An ornamental strip runs down the inner side of an armchair's right front leg and continues the outline of the apron above it. Measure inward from the leg's inner face and down from the seat rail's underside.

- Leg: a groove 6.2 mm wide and 8.5 deep runs down the face.
- Foot rail: its top, 339 mm down, carries the strip's foot.
- Apron: 12 mm thick. Its rear 6 mm, in line with the leg's groove, runs into the leg down to 37 mm. Its front 6 mm stops on a 45 degree line, from 44 mm in and 37 down to 7 mm in at the rail.
- The apron's shaped lower edge ends at that 44 mm point, and the outline should flow on from there.
- No load but knocks from heels.
- 200 a year, indoors.

Nothing but a heel loads this piece, so it can be a thin walnut board, 12 mm thick like the apron that it meets. It is routed lying flat.

At the top, its front half fills the corner that the apron leaves open, up to the 45 degree line. Its rear half stops 37 mm down, under the apron. From the front the joint is a clean mitre, while behind it the two boards overlap and can be glued face to face.

Along the leg, the rear 6 mm runs on as a tongue 8 mm long, and the front half ends against the leg's face and hides the groove. The free edge starts 44 mm from the leg, where the apron's outline arrives, and waves down to 31 mm at a depth of 170 mm. From there it tapers to a foot 12 mm wide, which stands on the foot rail.

The part in OpenSCAD (millimetres):

```openscad
/*
Right upright. The back half of its thickness (y > 0) runs on as a tongue into the leg.
x counts from the chair's middle, with the leg's inner face at x = 201, and z counts up from the seat rail's underside
*/

$fn = 96;

TONGUE = 6;    // the tongue's thickness, which is half the board's
TONGUE_L = 8;  // the tongue's length
SEAT_Z = 482;
RAIL_T = 32;
FRAME_Z = SEAT_Z - RAIL_T;
LEG_W = 38;
LEG_X = 220;
LEG_IN_X = LEG_X - LEG_W / 2;
STRETCHER_H = 26;
STRETCHER_Z = 98;
NOTCH_TOP = -5;
NOTCH_R = 7;
LOBE = [[18, NOTCH_TOP - NOTCH_R], [19, -22], [29, -34], [47, -38], [78, -30], [110, -19], [136, -24], [157, -37]];
WAVE = [LOBE[len(LOBE) - 1], [169, -57], [176, -86], [171, -127], [173, -150], [170, -170]];
UPRIGHT_TAPER = [[176, -188], [189, STRETCHER_Z + STRETCHER_H / 2 - FRAME_Z]];

x = WAVE[0][0];
z = WAVE[0][1];
end = LEG_IN_X + TONGUE_L;
foot = UPRIGHT_TAPER[1][1];

// Slope at p[0] of the cubic through the first four points, by chord length.
function end_slope(p) =
    let (
        h = [for (i = [0:2]) norm(p[i + 1] - p[i])],
        d = [for (i = [0:2]) (p[i + 1] - p[i]) / h[i]],
        c0 = (d[1] - d[0]) / (h[0] + h[1]),
        c1 = (d[2] - d[1]) / (h[1] + h[2]),
        e = (c1 - c0) / (h[0] + h[1] + h[2])
    )
    d[0] - h[0] * c0 + h[0] * (h[0] + h[1]) * e;

// Slopes from point i to the last one that keep the curvature continuous.
// The slope before them is u - v * (slope at i).
function slopes(h, d, last, u, v = 0, i = 1) =
    i == len(h) ? [last] :
    let (
        a = 1 / h[i - 1],
        c = 1 / h[i],
        den = 2 * (a + c) - a * v,
        ui = (3 * (a * d[i - 1] + c * d[i]) - a * u) / den,
        vi = c / den,
        rest = slopes(h, d, last, ui, vi, i + 1)
    )
    concat([ui - vi * rest[0]], rest);

// Smooth cubic curve through the points p, as a point list.
function spline(p, steps = $fn / 4) =
    let (
        n = len(p) - 1,
        h = [for (i = [0:n - 1]) norm(p[i + 1] - p[i])],
        d = [for (i = [0:n - 1]) (p[i + 1] - p[i]) / h[i]],
        first = end_slope(p),
        last = -end_slope([for (i = [0:3]) p[n - i]]),
        m = concat([first], slopes(h, d, last, first))
    )
    concat(
        [for (i = [0:n - 1], k = [0:steps - 1])
            let (s = k / steps, r = 1 - s)
            p[i] * (1 + 2 * s) * r * r
            + p[i + 1] * s * s * (3 - 2 * s)
            + h[i] * (m[i] * s * r * r - m[i + 1] * s * s * r)],
        [p[n]]
    );

// Stands a profile up in x and z, with its thickness running from y - TONGUE to y.
module upright_plate(y) {
    translate([0, y, 0])
        rotate([90, 0, 0])
            linear_extrude(height = TONGUE)
                children();
}

// Half the thickness of the upright, from its wavy edge to x = end.
module half_board(end, y) {
    upright_plate(y)
        polygon(concat(
            spline(WAVE),
            UPRIGHT_TAPER,
            [[end, foot], [end, z]]
        ));
}

// The corner in which the upright laps over the front apron.
module mitre_lap() {
    upright_plate(0)
        polygon([[x, z], [LEG_IN_X, z], [LEG_IN_X, 0], [x - z, 0]]);
}

module board() {
    union() {
        half_board(end, TONGUE);
        half_board(LEG_IN_X, 0);
        mitre_lap();
    }
}

board();
```
